- Carries hot refrigerant gas from a compressor on rubber mounts to a fixed tee.
- Origin: centre of the compressor's socket mouth. x points out of the socket, y to the rear, z up.
- Tee: socket mouth at (26, -35, 114), opening rearwards. Both sockets take 7.94 mm tube, 8 mm deep, and are torch brazed.
- Motion: the compressor vibrates, and can rise 1.5 mm on its mounts when the cabinet is knocked.
- Space: a side panel at x = 41, a deck at z = 130, another pipe's insulation at y = 95. Between y = 28 and 54, keep free up to z = 54, so that a valve's coil can be lifted off.
- Proof pressure 45 bar; the cut-out is at 31 bar.
- Inside: refrigerant and ester oil, so clean and dry.
- 1,500 are needed a year.

A short pipe between these sockets would be stiff, and the moving compressor would work its brazed joints. The direct way has a run of only 35 mm from front to rear. I lead the tube up, 61 mm rearwards, up again, then 96 mm forwards to the tee. Bending stiffness falls with the cube of length, so the 96 mm run alone is (96 / 35)³ = 21 times softer than the short one.

The first rise is 70 mm. This carries the rearward run over the valve, with its underside at z = 66, above the 54 mm that the coil needs.

Annealed copper tube of 7.94 x 0.6 mm fits both sockets and brazes readily. All four bends are 90° at 16 mm radius, so one bending tool makes them. After the first bend the whole loop lies in one plane, 11 mm from the side panel. At 45 bar the inside of a bend sees 4.5 x 7.34 / (2 x 0.6) x 1.15 = 32 MPa; annealed copper breaks above 200.

The model, in CadQuery:

```python
"""Discharge line, drawn in the cabinet's coordinates: the brief's origin, the compressor's socket mouth, lies at (78, 259, 200). The axes point the same ways."""

import math
import cadquery as cq

TUBE_PITCH = 22
ROWS = 4
LEVELS = 12
ROW_PITCH = TUBE_PITCH * math.cos(math.radians(30))
COIL_H = (LEVELS + 0.5) * TUBE_PITCH
COIL_Y = 32
COIL_Z = 50
TUBES = [(COIL_Y + (row + 0.5) * ROW_PITCH, COIL_Z + COIL_H - (level + 1 - row % 2 / 2) * TUBE_PITCH)
         for level in range(LEVELS) for row in range(ROWS)[::1 if level % 2 else -1]]  # as the refrigerant meets them
LINE_D, LINE_WALL, LINE_R, LINE_X = 7.94, 0.6, 16, 104
SOCKET = 8
TEE = 16
STUB_X = 78
DISCHARGE = (259, 200)
HOT_Z = TUBES[0][1]
RISER_Y = 208
LOOP_Y = 320
LOOP_Z = 270
points = [(STUB_X - SOCKET, *DISCHARGE), (LINE_X, *DISCHARGE), (LINE_X, DISCHARGE[0], LOOP_Z), (LINE_X, LOOP_Y, LOOP_Z),
          (LINE_X, LOOP_Y, HOT_Z), (LINE_X, RISER_Y + TEE - SOCKET, HOT_Z)]
d = LINE_D
bore = LINE_D - 2 * LINE_WALL
r = LINE_R

path = cq.Wire.makePolygon([cq.Vector(*p) for p in points]).fillet(r)
pipe = cq.Workplane("YZ", origin=points[0]).circle(d / 2).circle(bore / 2).sweep(path)

result = pipe
```
